- Upper half of the split outer race of a gearbox's crossed roller bearing; it also carries the output seal. Datum: the joint between the halves, z = 0, up toward the output.
- Rollers: 26, 4 x 3.8, at 45° in turn, on a 42.5 circle at z = 0.5.
- Lower half: 60.48 outside, 7 high, below the joint. This part must centre it.
- Lip seal: 46 outside, 4 high, from z = 5.5.
- Screws on a 56 circle, heads 5.5 x 3 seated at z = 5.5: ten M3 from 27° into the housing, five M3 from 45° into the lower half.
- The whole bearing passes through a 63 mm bore.
- Loads: 73 N m tilt, 2,030 N axial, 1,360 N radial.
- 1,500 a year.

Roller contact near 3,000 MPa under the combined loads calls for hardened bearing steel. The ring is turned from 100Cr6 tube and drilled. Only the raceway is induction hardened, so the thin parts stay tough; raceway, joint and seats are ground afterwards.

The 62 mm outside passes the 63 bore. It leaves a skirt 0.75 thick, bored 60.5, which slips over the lower half and centres it. The skirt ends 0.1 short of the housing, so the clamping force goes through the races and not through it.

The flank stops 0.5 from the rollers' mid-plane, and a relief behind it gives the grinding wheel room to run out.

On top, the seal sits in a collar 49.5 across. Its wall is 1.75, and the screw heads, which come in to 50.5, clear it.

The model, in CadQuery:

```python
"""Bearing ring. Upper half of the outer race, with the seal's collar and a skirt round the lower half; the origin is on the joint of the halves."""

import math
import cadquery as cq

ADAPTER_H = 18.5
HOUSING_H = 20
NECK_D = 62
RING_H, RING_EDGE = 12.5, 0.4
COLLAR_D, COLLAR_H = 49.5, 4
LEAD = 0.3
BREAK = 0.2
ROOT = 0.4
RING_SCREWS = (56, 10, 27)  # hold the output bearing on the housing
RACE_SCREWS = (56, 5, 45)  # tie the two halves of its outer race together
M3, M4, M5 = 3, 4, 5
CLEAR = {M3: 3.4, M4: 4.5, M5: 5.3}
ROLLER_D = 4
ROLLER_CIRCLE = 42.5
RACE_GAP = 1  # between inner and outer ring
RACE_OUT_D = ROLLER_CIRCLE + RACE_GAP
VEE = ROLLER_D / math.sqrt(2)  # from a roller's centre to the apex of each groove
RELIEF_W = 1  # wheel run-out at the apex of each groove
RACE_EDGE_D = ROLLER_CIRCLE + 2 * VEE - RELIEF_W  # where the outer flanks end at that run-out
RELIEF_D = 49
ROLLER_H = 7.5  # above the housing
LOWER_RACE_H = ROLLER_H - RELIEF_W / 2
RACE_SEAT_D, SKIRT_GAP = 60.5, 0.1  # the upper half's skirt centres the lower half, and stops short of the housing
SEAL_D = 46
Z_HOUSING = ADAPTER_H
Z_RING = Z_HOUSING + HOUSING_H
Z_JOINT = Z_RING + LOWER_RACE_H
Z_ROLLERS = Z_RING + ROLLER_H
Z_SEAL = Z_RING + RING_H


def section(*corners):
    """Half section of a turned piece through corners (diameter, z), (diameter, z, "C", chamfer) or (diameter, z, "R", radius)."""
    points = [(d / 2, z) for d, z, *_ in corners]
    sketch = cq.Sketch().polygon(points + points[:1])
    for d, z, kind, size in (c for c in corners if len(c) == 4):
        corner = sketch.reset().vertices(cq.selectors.NearestToPointSelector((d / 2, z, 0)))
        sketch = corner.chamfer(size) if kind == "C" else corner.fillet(size)
    return sketch.reset()


def polar(r, angle):
    return r * math.cos(math.radians(angle)), r * math.sin(math.radians(angle))


def angles(count, first=0):
    return [first + 360 * k / count for k in range(count)]


def spots(circle):
    d, count, first = circle
    return [polar(d / 2, a) for a in angles(count, first)]


mid, top, skirt_end = Z_ROLLERS - Z_JOINT, Z_SEAL - Z_JOINT, SKIRT_GAP - LOWER_RACE_H
profile = section(
    (RACE_SEAT_D, skirt_end, "C", BREAK), (NECK_D, skirt_end, "C", BREAK), (NECK_D, top, "C", RING_EDGE), (COLLAR_D, top, "R", ROOT),
    (COLLAR_D, top + COLLAR_H, "C", BREAK), (SEAL_D, top + COLLAR_H, "C", LEAD), (SEAL_D, top), (RACE_OUT_D, top),
    (RACE_OUT_D, mid + VEE - RACE_GAP / 2), (RACE_EDGE_D, RELIEF_W), (RELIEF_D, RELIEF_W, "R", ROOT), (RELIEF_D, 0), (RACE_SEAT_D, 0, "R", ROOT))

ring = (
    cq.Workplane("XZ")
    .placeSketch(profile)
    .revolve(360, (0, 0, 0), (0, 1, 0))
    .copyWorkplane(cq.Workplane("XY", origin=(0, 0, top)))
    .pushPoints(spots(RING_SCREWS) + spots(RACE_SCREWS))
    .hole(CLEAR[M3])
)

result = ring
```
